An encoder cover on a motor's rear face has to keep out dust and water jets to IP55. Design the seal under its foot.

Centre everything on the motor axis. The foot is 48.4 square, each corner notched back to 15.8 from the centre planes, with a 5.5 radius in the notch. The cover is hollow inside a radius of 19, except round its four screws, where the hollow keeps 4.6 from each screw's centre. The screws sit on a 43 circle at 45°. Round each one a collar 4.4 across sets the gap between foot and housing at 0.8 mm. The housing face is flat, machined metal at about 90 °C, with some oil mist about. The cover is opened for service now and then. Volume: 20,000 a year.

Both faces are flat, so a flat gasket does, cut from nitrile sheet on a steel-rule die. Nitrile stands the oil.

The sheet is 1 mm thick. The collars close the gap to 0.8, which squeezes it 20 % however hard the screws are tightened. Ordinary sheet of this thickness can be 0.2 thin, though, and then the collars leave it no squeeze and it leaks. So order it to 1 ± 0.1, which keeps the squeeze between 11 and 27 %.

The outline is 0.2 larger than the foot all round, so a gasket laid slightly off still fills the edge. The window follows the cover's hollow. That leaves 5.4 mm of rubber along the sides, and 2.35 between each screw hole and the inside. The unbroken seal therefore runs inside the screws, and water that creeps down a screw stays out. Outside the holes only about 1.1 mm remains, which just keeps the piece whole.

The holes are 4.5 across. They slip over the collars, which hold the gasket in place while the cover goes on.

CAD program (OpenSCAD, mm):

```openscad
// Cover gasket.

$fn = 192;

GASKET_T = 1;
COVER_STOP_D = 4.4;
STOP_PLAY = 0.1;
FOOT = 24.2;
FOOT_NOTCH = 15.8;
FOOT_ROOT_R = 5.5;
FOOT_LOBE_R = 1.2;
CUP_R = 20.7;
CUP_WALL = 1.7;
SCALLOP_R = 3;
COVER_PCD = 43;

module four(diameter, angle) {
    for (k = [0:3])
        rotate(angle + 90 * k)
            translate([diameter / 2, 0])
                children();
}

// A square with a rounded notch in each corner.
module fluted(half, flute, root_r, lobe_r) {
    offset(r = lobe_r) offset(delta = -lobe_r)
        offset(r = -root_r) offset(delta = root_r)
            union() {
                square([2 * half, 2 * flute], center = true);
                square([2 * flute, 2 * half], center = true);
            }
}

module cover_screws() {
    four(COVER_PCD, 45) children();
}

module cup_inside() {
    difference() {
        circle(CUP_R - CUP_WALL);
        cover_screws() circle(SCALLOP_R + CUP_WALL - 0.1);
    }
}

module gasket() {
    linear_extrude(GASKET_T)
        difference() {
            fluted(FOOT + 0.2, FOOT_NOTCH + 0.2, FOOT_ROOT_R - 0.2, FOOT_LOBE_R + 0.2);
            cup_inside();
            cover_screws() circle(d = COVER_STOP_D + STOP_PLAY);
        }
}

gasket();
```
